Behind this shell are a robot's computer, wiring and buttons. It closes the rear of the torso and comes off for service.

Requirements, in mm from floor and drive axle:
- Torso outline: 500 wide with its rear 220 behind the axle at height 276; 422 and 196 at 610; 382 and 182 at 790.
- The side shells end 134.5 behind the axle; leave a 1 mm seam.
- Above is a cap sloping up to the rear at 20°, 797 high at 62 ahead of the axle. The shell must slip out from under it.
- A hatch 190 × 130 with corners of 14 sits flush, centred at height 385, with a 1 mm seam.
- Two M4 threads in the frame, 44 apart at height 800. The shell's foot, a separate piece bonded inside it, is located at height 281 by two pegs that reach 4.5 down into the frame.
- The computer reaches 174 behind the axle, from 490 to 610 up.
- 10 to 35 °C; white; 200 a year.

Light and curved, with no load to carry, the shell is vacuum formed in ABS with a 3 mm wall, then painted white. It opens toward the front all round, so it leaves the tool freely. The upper and lower edges and the hatch opening are trimmed from the rear, the side edges sawn from the sides, and the screw holes drilled in a jig.

The side edges lie 135.5 mm behind the axle, for the 1 mm seam. The top follows the cap's slope 2.2 mm below it. That is too little to lift the 4.5 mm pegs straight out, so the top is first tipped about 30 mm to the rear, where the cap's slope leaves more room; then the shell lifts off its pegs and comes away. The hatch opening is 192 × 132 mm with corners of 15 mm.

Heat sets the screw holes. Between foot and screws are 519 mm of ABS; over 15 K above the workshop's 20 °C it grows by 519 × 0.00008 × 15 = 0.6 mm. The holes for the M4 screws are 5.5 mm, so there is 0.75 mm to each side and the shell doesn't buckle.

The model, in CadQuery:

```python
"""Back shell."""

import math
import cadquery as cq

WALL = 3
SEAM = 1
BULGE = 0.094  # how far the corners of a section stand out beyond an ellipse
TORSO_Z = 276
TORSO = [  # z, half width, front y, rear y
    (230, 253, -212, 223), (276, 250, -212, 220), (400, 238, -206, 212), (480, 227, -191, 206),
    (610, 211, -148, 196), (720, 199, -105, 188), (790, 191, -75, 182), (930, 175, -16, 170)]
BACK_SEAM_Y, BACK_DROP = 135, 2.2  # seam to the side shells, and under the cap
SHOULDER = cq.Plane((0, -62, 797), (1, 0, 0), (0, -math.sin(math.radians(20)), math.cos(math.radians(20))))  # the torso's sloping top
HATCH_W = 190
HATCH_H = 130
HATCH_Z = 385
HATCH_R = 14
BACK_SCREW_X, BACK_SCREW_Z = 22, 800  # through the back shell into the frame's threads
CLEAR = {3: 3.4, 4: 4.5, 5: 5.5, 6: 6.6, 8: 8.4}  # clearance holes by thread size


def row_at(rows, z):
    """The sizes at height z, on a smooth curve through the rows."""
    k = min(max(sum(r[0] <= z for r in rows) - 1, 0), len(rows) - 2)
    before, a, b, after = rows[max(k - 1, 0)], rows[k], rows[k + 1], rows[min(k + 2, len(rows) - 1)]
    step = b[0] - a[0]
    t = (z - a[0]) / step
    return [(1 + 2 * t) * (1 - t) ** 2 * a[i] + t * t * (3 - 2 * t) * b[i]
            + step * t * (1 - t) * ((1 - t) * (b[i] - before[i]) / (b[0] - before[0]) - t * (after[i] - a[i]) / (after[0] - a[0])) for i in range(1, len(a))]


def skin_point(turn, z):
    """The skin at height z, turn degrees round from the front."""
    half, front, rear = row_at(TORSO, z)
    t = math.radians(turn)
    full = 1 + BULGE * math.sin(2 * t) ** 2
    return cq.Vector(half * full * math.sin(t), (front + rear) / 2 - (rear - front) / 2 * full * math.cos(t), z)


def skin_plane(turn, z):
    """The plane that touches the skin there: x level, z outward."""
    along = skin_point(turn + 0.1, z) - skin_point(turn - 0.1, z)
    return cq.Plane(skin_point(turn, z), along, along.cross(skin_point(turn, z + 1) - skin_point(turn, z - 1)))


def under_skin(turn, z, depth):
    """The point at height z that lies depth under the skin."""
    plane = skin_plane(turn, z)
    level = cq.Vector(plane.zDir.x, plane.zDir.y, 0)
    return plane.origin - level * (depth / level.dot(level))


def halve(is_past, low, high):
    """The value between low and high at which is_past turns true."""
    for _ in range(24):
        middle = (low + high) / 2
        low, high = (low, middle) if is_past(middle) else (middle, high)
    return low


def steps(first, last, count):
    return [first + (last - first) * k / count for k in range(count + 1)]


def loop(points):
    """A closed spline."""
    knots = steps(0, 2 * math.pi, len(points))
    return cq.Wire.assembleEdges([cq.Edge.makeSpline(points, periodic=True, parameters=knots)])


def skin(depth):
    """The torso as one solid, depth under the outside."""
    turns = steps(0, 360, 32)[:-1]
    sections = [loop([under_skin(t, z, depth) for t in turns]) for z in steps(TORSO[0][0], TORSO[-1][0], 16)]
    return cq.Workplane(obj=cq.Solid.makeLoft(sections))


def shoulder_point(turn, drop=0):
    """Where the torso's skin meets its sloping top."""
    return skin_point(turn, halve(lambda z: (skin_point(turn, z) - SHOULDER.origin).dot(SHOULDER.zDir) > -drop, 700, 930))


def top_waste(turns, drop):
    """What is trimmed off the shell's top, seen from the front."""
    line = [(p.x, p.z) for p in (shoulder_point(t, drop) for t in turns)]
    waste = cq.Workplane("XZ").moveTo(*line[0])
    for k in range(1, len(line) - 1, 2):
        waste = waste.threePointArc(line[k], line[k + 1])
    return (
        waste.lineTo(line[-1][0], line[-1][1] + 150)
        .lineTo(line[0][0], line[0][1] + 150)
        .close()
        .extrude(-300)
    )


def hatch(grow):
    return (
        cq.Workplane(origin=(0, 0, HATCH_Z))
        .box(HATCH_W + 2 * grow, 600, HATCH_H + 2 * grow)
        .edges("|Y")
        .fillet(HATCH_R + grow)
    )


def rear_screws(half, z):
    """Planes on the torso's back at two screws, half to either side."""
    return [skin_plane(halve(lambda t: skin_point(t, z).x < x, 100, 260), z) for x in (-half, half)]


BACK_SHELL_SCREWS = rear_screws(BACK_SCREW_X, BACK_SCREW_Z)

rear_y = BACK_SEAM_Y + SEAM / 2
room = cq.Workplane(origin=(-300, rear_y, TORSO_Z)).box(600, 300 - rear_y, 900 - TORSO_Z, centered=False)

back = (
    skin(0)
    .intersect(room)
    .cut(skin(WALL))
    .cut(top_waste(steps(108, 252, 16), BACK_DROP))
    .cut(hatch(SEAM))
)
for plane in BACK_SHELL_SCREWS:
    back = back.cut(cq.Workplane(plane).cylinder(12, CLEAR[5] / 2))  # wide, so that the shell can grow with heat

result = back
```
